This is the turning output of a planetary knee drive, loaded with 18 N m and tilted by up to 9.6 N m; 10,000 are needed a year. Heights are from its output face, angles from one planet. An arm bolts to that face with six M3 from 0° and two 3 mm dowels at 90° and 270°, all on a 14 mm radius. Two bearings of 35 mm bore sit on it up to 11.1 mm, where a shoulder of at most 38 mm stops them. A fixed ring of 41.5 mm bore surrounds it from 11.1 to 12.6 mm. Inside, two 14 mm rotor bearings with a spacer fill 4.1 to 13.6 mm, and a 10 mm pinion rises beyond. Three planets, 23.5 mm across and 8 mm wide, turn on 4 × 12.8 mm pins at 15.75 mm radius. A 40 mm cap ring at 22.9 mm holds the pins' far ends, with M3 screws midway between planets. It must be light.

Gears and rotor run true only if the inner and outer bearing seats share one axis. The part is therefore turned from 7075 bar with both seats in one chucking. Pockets and pin holes are then milled in one set-up.

Three 24.5 mm pockets leave 0.5 mm round each planet, and the pillars between them carry the cap. From pocket floor to cap is 8.3 mm, so a planet has 0.3 mm of end play.

Each pin takes 18 / (3 × 0.01575) = 381 N, about half of it here. Over 2.2 mm of reamed hole that is 190 / (4 × 2.2) = 22 MPa. The holes are 3.97 mm, for a press fit. They have flat floors, because only 0.8 mm of metal is left above the bearing shoulder.

Six blind 7.5 mm holes take out weight. Four start from the output face, and two from the pocket side, above the dowels.

The model, in FreeCAD:

```python
"""Planet carrier. Planet carrier and output hub in one. The output face is at z = 7.4, so every level here is 7.4 mm more than its height from that face"""

import math
import FreeCAD as App
import Part
from FreeCAD import Vector

M3_THREAD = 6.4
M3_DRILLED = 7.4
LEAD = 0.3
REAMER_ROOM = 0.6
PRESS = 0.02
BEARING_BORE = 35
BEARING_W = 5
BEARING_SEAT = 8
STACK_SHIM = 0.5
PRELOAD_SHIM = 0.6
BEARING_TOP, HUB_FACE = BEARING_SEAT + 2 * BEARING_W + STACK_SHIM, BEARING_SEAT - PRELOAD_SHIM
MODULE = 0.5
SUN_TEETH = 18
PLANET_TEETH = 45
PLANETS = 3
ORBIT = MODULE * (SUN_TEETH + PLANET_TEETH) / 2
CARRIER_R = 20
CARRIER_FACE = 22
PILLAR_TOP = 30.3
PLANET_POCKET_D, CARRIER_MOUTH_D, CARRIER_NECK_D, CARRIER_SHOULDER_D, CARRIER_STEP = 24.5, 21, 12, 38, BEARING_TOP + 0.5
PLANET_PIN_HOLE = 3.97
PLANET_PIN_PILOT, PLANET_PIN_FLOOR, PLANET_PIN_REAMED = 3.8, BEARING_TOP + 0.8, 19.8  # flat floors leave a wall over the output bearings' shoulder; only a pin's chamfer goes below the reamed depth
CARRIER_HOLE_D, CARRIER_HOLE_R = 7.5, 12.25
CARRIER_HOLES = [((30, 150, 210, 330), HUB_FACE, 19.5), ((90, 270), CARRIER_FACE, 14.6)]  # angles, from, to
FLANGE_R = 14
FLANGE_SCREWS = 6
DOWEL_D = 3
DOWEL_L = 8
SHAFT_BEARING_D = 14
SHAFT_BEARING_SEAT = SHAFT_BEARING_D - 0.01  # N7
SUN_FROM = 21


def polar(radius, angle, level=0):
    return Vector(radius * math.cos(math.radians(angle)), radius * math.sin(math.radians(angle)), level)


def around(radius, angles, level=0):
    return [polar(radius, a, level) for a in angles]


def spaced(count, start=0):
    """Angles of equal steps round the circle."""
    return [start + i * 360 / count for i in range(count)]


def revolved(*points):
    """A half section (radius, level), revolved about Z."""
    corners = [Vector(x, 0, z) for x, z in points]
    half = Part.Face(Part.makePolygon(corners + corners[:1]))
    return half.revolve(Vector(0, 0, 0), Vector(0, 0, 1), 360)


def tapped(size, pitch, face, thread, drilled):
    """A blind tapped hole from the level face: thread and full drill diameter end at those levels."""
    core, way = (size - pitch) / 2, math.copysign(1, drilled - face)
    return revolved((0, face), (size / 2, face), (size / 2, thread), (core, thread), (core, drilled), (0, drilled + way * 0.36 * core))


r, bore, lead = BEARING_BORE / 2, SHAFT_BEARING_SEAT / 2, LEAD
carrier = revolved((bore + lead, HUB_FACE), (r - lead, HUB_FACE), (r, HUB_FACE + lead), (r, BEARING_TOP), (CARRIER_SHOULDER_D / 2, BEARING_TOP), (CARRIER_SHOULDER_D / 2, CARRIER_STEP), (CARRIER_R, CARRIER_STEP), (CARRIER_R, PILLAR_TOP),
                   (CARRIER_MOUTH_D / 2, PILLAR_TOP), (CARRIER_MOUTH_D / 2, CARRIER_FACE), (CARRIER_NECK_D / 2, CARRIER_FACE), (CARRIER_NECK_D / 2, SUN_FROM), (bore, SUN_FROM), (bore, HUB_FACE + lead))

carrier = carrier.cut([Part.makeCylinder(PLANET_POCKET_D / 2, PILLAR_TOP - CARRIER_FACE, p) for p in around(ORBIT, spaced(PLANETS), CARRIER_FACE)])
for d, end in ((PLANET_PIN_PILOT, PLANET_PIN_FLOOR), (PLANET_PIN_HOLE, PLANET_PIN_REAMED)):
    carrier = carrier.cut([Part.makeCylinder(d / 2, CARRIER_FACE - end, p) for p in around(ORBIT, spaced(PLANETS), end)])

hole = tapped(3, 0.5, PILLAR_TOP, PILLAR_TOP - M3_THREAD, PILLAR_TOP - M3_DRILLED)
carrier = carrier.cut([hole.translated(p) for p in around(ORBIT, spaced(PLANETS, 180 / PLANETS))])
hole = tapped(3, 0.5, HUB_FACE, HUB_FACE + M3_THREAD, HUB_FACE + M3_DRILLED)
carrier = carrier.cut([hole.translated(p) for p in around(FLANGE_R, spaced(FLANGE_SCREWS))])
hole = tapped(DOWEL_D - PRESS, 0.2 - PRESS, HUB_FACE, HUB_FACE + DOWEL_L / 2, HUB_FACE + DOWEL_L / 2 + REAMER_ROOM)
carrier = carrier.cut([hole.translated(p) for p in around(FLANGE_R, (90, 270))])

for angles, start, end in CARRIER_HOLES:  # lighten it
    hole = revolved((0, start), (CARRIER_HOLE_D / 2, start), (CARRIER_HOLE_D / 2, end), (0, end + math.copysign(0.18 * CARRIER_HOLE_D, end - start)))
    carrier = carrier.cut([hole.translated(p) for p in around(CARRIER_HOLE_R, angles)])

result = carrier.removeSplitter()
Part.show(result)
```
